Three of these gears share the load between sun and ring in the reducer of a powered knee. Each turns on its own pin, whose axis, our datum, lies 15.75 mm from the sun's axis.

The sun has 18 teeth, module 0.5, 20° pressure angle and a profile shift of +0.3. The ring has 108 teeth on the same centre as the sun. A drawn-cup needle bearing, 10 mm outside and 8 long, is pressed into the gear and needs a tight seat. Steel thrust washers, 12 mm across, stand on both sides with their faces 10 mm apart. At peak torque each of the two meshes carries 207 N, and the load reverses with every step. The gears run in grease. We need 600 a year.

The centre distance settles the teeth: 2 × 15.75 / 0.5 − 18 = 45. The two shifts must cancel at this distance, so the planet gets −0.3, and its tip circle is 23.2 mm. Teeth are thinned by 0.04 mm for backlash, so that they don't bind between sun and ring, and by no more, since the load reverses at each step and knocks through any play.

The sun mesh is the hard one. On 9.8 mm of face, 207 N gives about 860 MPa of contact stress, too much for soft steel. I use 16MnCr5, turned, hobbed, case-hardened and ground.

The gear is a plain disc, 9.8 mm wide, which leaves 0.2 mm of play between the washers. The bore is ground to 9.988 mm, because a drawn cup is thin and takes its roundness from its seat. More than 5 mm of steel remains between the bore and the tooth roots. Chamfers of 0.4 mm at both ends guide the cup in, and there are no lightening holes.

The part in CadQuery (millimetres):

```python
"""Planet."""

import math
import cadquery as cq

EDGE = 0.4  # broken edges
MODULE, PRESSURE, SHIFT, BACKLASH = 0.5, 20, 0.3, 0.04
PLANET_TEETH = 45
PLANET_TIP = MODULE * (PLANET_TEETH / 2 + 1 - SHIFT)
PLANET_W = 9.8
NEEDLE_OD = 10
PLANET_BORE_D = NEEDLE_OD - 0.012


def polar(r, angle):
    return r * math.cos(math.radians(angle)), r * math.sin(math.radians(angle))


def teeth_outline(teeth, shift, root, tip, thinner):
    """Involute teeth, the first one on +x."""
    alpha = math.radians(PRESSURE)
    pitch, base = MODULE * teeth / 2, MODULE * teeth / 2 * math.cos(alpha)
    involute = lambda a: math.tan(a) - a
    half = (MODULE * (math.pi / 2 + 2 * shift * math.tan(alpha)) - thinner) / (2 * pitch) + involute(alpha)
    start = max(root, base)
    flank = [
        (r, math.degrees(half - involute(math.acos(base / r))))
        for r in (start + (tip - start) * f for f in (0, 0.15, 0.4, 0.7, 1))
    ]
    step, foot = 360 / teeth, flank[0][1]
    outline = cq.Workplane("XY").moveTo(*polar(root, -foot))
    for middle in (k * step for k in range(teeth)):
        rising = [polar(r, middle - a) for r, a in flank]
        falling = [polar(r, middle + a) for r, a in reversed(flank)]
        if root < start:
            outline = outline.lineTo(*rising[0])
        outline = (
            outline.spline(rising[1:], includeCurrent=True)
            .threePointArc(polar(tip, middle), falling[0])
            .spline(falling[1:], includeCurrent=True)
        )
        if root < start:
            outline = outline.lineTo(*polar(root, middle + foot))
        outline = outline.threePointArc(polar(root, middle + step / 2), polar(root, middle + step - foot))
    return outline.close()


planet = (
    teeth_outline(PLANET_TEETH, -SHIFT, PLANET_TIP - 2.25 * MODULE, PLANET_TIP, BACKLASH)
    .extrude(PLANET_W)
    .faces(">Z")
    .workplane(origin=(0, 0, 0))
    .hole(PLANET_BORE_D)
    .edges(cq.selectors.RadiusNthSelector(0))
    .chamfer(EDGE)
)

result = planet
```
